- Passes current from one resistance grid to the next, and sets the gap between them.
- The grids are 1 mm thick and follow at 20 mm pitch along a rod, so the gap is 19 mm.
- The rod has an insulating sleeve, 16 mm outside. The grids' eyes are 17 mm; on one of the two rods they are slots 19 mm long.
- On a parallel rod 298 mm away an insulating ring fills the same gap, so equal length matters.
- Clamping force along the rod: 4.6 kN cold, 5.5 kN hot.
- Current: 14.4 A rms, with bursts of 37 A.
- About 350 °C in open air, over many heating cycles.
- 7,000 a year.

Contact pressure and clean faces matter here, not conductivity. In stainless 304 the ring has about 0.05 milliohm, which at 14.4 A is a hundredth of a watt. Copper would gain nothing and would soften under load at 350 °C.

I turn it from tube, 25 mm outside and 17 mm bore, so only the faces and edges are cut. The bore clears the sleeve by 0.5 mm all round and matches the round eye. Both faces are faced flat and parallel to a length of 19 mm, because a longer ring here than on the other rod would tilt the grids.

With 0.3 mm chamfers each face is 224 mm², and 4.6 kN presses it at about 20 MPa. Nickel plating keeps the contact faces from building up a poorly conducting oxide.

CAD program (CadQuery, mm):

```python
"""Contact spacer."""

import cadquery as cq

GRID_PITCH = 20
GRID_T = 1
SPACER_L = GRID_PITCH - GRID_T
CONTACT_D, CONTACT_BORE, CONTACT_EDGE = 25, 17, 0.3

result = (
    cq.Workplane("XY")
    .circle(CONTACT_D / 2)
    .circle(CONTACT_BORE / 2)
    .extrude(SPACER_L)
    .edges("%CIRCLE")
    .chamfer(CONTACT_EDGE)
)
```
